- A low barrier round an opening in the cover over a shaker's drive. It stops liquid that lies on the cover from running down the opening.
- The opening is 56 mm in diameter, in flat powder-coated aluminium sheet. Heights are from the sheet's top face.
- A post passes up the middle and circles on a 12.5 mm radius. With the dimple in the tray above, it sweeps a circle 46 mm across.
- The tray's flat underside circles 5.37 mm above the sheet. Nothing may touch it.
- The sheet is free for at least 20 mm round the opening.
- No load except splashes and wiping.
- Air up to 65 °C; water, culture media and 70% ethanol.
- Four openings in each machine, 1,600 rings a year.

What's needed is a small dam that fits under a moving tray and survives ethanol.

I die-cut it from 3 mm EPDM sheet, which stands up to water and to 70% ethanol. A flat ring needs only a simple cutting die, and it is bonded to the cover.

The space under the tray is 5.37 mm, so a 3 mm ring leaves about 2.4 mm of running clearance. If the tray ever does dip onto it, rubber does less harm than a metal rim.

The bore is 56 mm, the same as the opening, so no ledge is left inside to hold liquid. It clears the sweep of post and dimple by 5 mm all round.

The outside diameter is 72 mm. That makes the band 8 mm wide and gives about 1,600 mm² of bonded face, which has to be watertight as well as hold the ring in place.

The model, in build123d:

```python
"""Splash ring."""

from build123d import *

RING_T = 3
POST_HOLE = 56


def outline(*corners):
    """A polygon; a third number at a corner is its radius."""
    with BuildSketch() as s:
        Polygon(*[c[:2] for c in corners], align=None)
        for x, y, radius in [c for c in corners if c[2:]]:
            fillet(s.vertices().sort_by_distance((x, y, 0))[0], radius)
    return s.sketch


def turned(*profile):
    """Revolves (radius, z) corners about Z."""
    revolve(Plane.XZ * outline(*profile), Axis.Z)


bore = POST_HOLE
d = POST_HOLE + 16
height = RING_T
z = 0

with BuildPart() as p:
    turned((bore / 2, z), (d / 2, z), (d / 2, z + height), (bore / 2, z + height))

result = p.part
```
